Forty rollers between two chains form the moving floor of a gripper that lifts layers of cans. This part is the roller's body; pressed-in plastic bushes turn on the chains' pins.

- Pins follow each other at 31.75 mm; neighbouring rollers must never touch.
- The chains' inner faces are 1,069 mm apart. A 2 mm bush collar at each end also has to fit.
- Bushes: 23 mm press seat, 14 mm long, collar 24.6 mm across.
- Load: a layer 1,200 mm long, 800 mm wide and 250 kg rests on about 38 rollers, so 65 N on each.
- Sag under load: 2 mm at most, or trays catch.
- The robot lifts all forty, so keep them light.
- Cans may be wet.
- 1,600 a year.

With 1,600 a year, the roller should be a stock tube that needs little work. Precision tube of 304, 25 mm across with a 1.2 mm wall, is sawn to length and reamed at both ends. Stainless stands up to wet cans without a coating that would wear off.

The 25 mm leaves 6.75 mm between neighbours on the 31.75 mm pitch. The 65 N over the middle 800 mm gives 21 MPa and a sag of about 1 mm, so stiffness rather than strength sets the size. A tube weighs about 0.75 kg, or 30 kg for all forty.

The length is 1,064 mm. With two 2 mm collars that makes 1,068 mm between chains 1,069 mm apart, so the rollers turn freely but can't wander.

The tube's bore is 22.6 mm as bought. Each end is reamed to 23 mm for 16 mm, which gives the bush a true round seat with 2 mm to spare behind it and still leaves a 1 mm wall.

The model, in build123d:

```python
"""Roller tube."""

from collections import namedtuple
from build123d import *

ROLLER_D = 25
ROLLER_WALL = 1.2
ROLLER_L = 1064
CUT = Mode.SUBTRACT
FACING = {"+Z": Rot(0, 0, 0), "-Z": Rot(180, 0, 0), "+Y": Rot(-90, 0, 0), "-Y": Rot(90, 0, 0), "+X": Rot(0, 90, 0), "-X": Rot(0, -90, 0)}
Holes = namedtuple("Holes", "places d depth kind through pitch sink", defaults=("drill", True, 0, None))


def at(x=0, y=0, z=0, way="+Z"):
    """A place whose own z axis points that way."""
    return Pos(x, y, z) * FACING[way]


def raised(places, height):
    return [p * Pos(0, 0, height) for p in places]


def outline(points):
    """A polygon; a third number rounds that corner."""
    turn = sum(a[0] * b[1] - a[1] * b[0] for a, b in zip(points, points[1:] + points[:1]))
    with BuildSketch() as sketch:
        Polygon(*[p[:2] for p in (points if turn > 0 else points[::-1])], align=None)
        for x, y, radius in (p for p in points if len(p) > 2):
            fillet(sketch.vertices().sort_by_distance((x, y, 0))[0], radius)
    return sketch.sketch


def turned(points, place=Pos(), mode=Mode.ADD):
    """Revolves a half section (radius, height) about the z axis of place."""
    revolve(place * Rot(90, 0, 0) * outline(points), Axis.Z.located(place), mode=mode)


def disc(d, z0, z1, *places, mode=Mode.ADD):
    with Locations(raised(places or [Pos()], (z0 + z1) / 2)):
        Cylinder(d / 2, abs(z1 - z0), mode=mode)


def sleeve(d, bore, z0, z1, place=Pos(), mode=Mode.ADD):
    turned([(bore / 2, z0), (d / 2, z0), (d / 2, z1), (bore / 2, z1)], place, mode)


def drill(*sets):
    for h in sets:
        if h.kind == "ream" and not h.through:  # it ends in the drill's point
            for place in h.places:
                turned([(0, 1), (h.d / 2, 1), (h.d / 2, -h.depth), (0, -h.depth - 0.3 * h.d)], place, CUT)
            continue
        disc(h.d, -h.depth - h.through, 1, *h.places, mode=CUT)
        if h.kind == "tap" and not h.through:
            disc(round(h.d - h.pitch + 0.01, 1), -h.depth - 3 * h.pitch, 0, *h.places, mode=CUT)
        if h.sink and len(h.sink) == 2:
            disc(h.sink[0], -h.sink[1], 1, *h.places, mode=CUT)
        elif h.sink:
            with Locations(h.places):
                Cone(h.d / 2, h.sink[0] / 2, (h.sink[0] - h.d) / 2, align=(Align.CENTER, Align.CENTER, Align.MAX), mode=CUT)


ROLLER_BORE, BUSH_SEAT = ROLLER_D - 2 * ROLLER_WALL, 23
ROLLER_SEATS = Holes([at(z=ROLLER_L), at(way="-Z")], BUSH_SEAT, 16, "ream", False)

with BuildPart() as part:
    sleeve(ROLLER_D, ROLLER_BORE, 0, ROLLER_L)
    drill(ROLLER_SEATS)

result = part.part
```
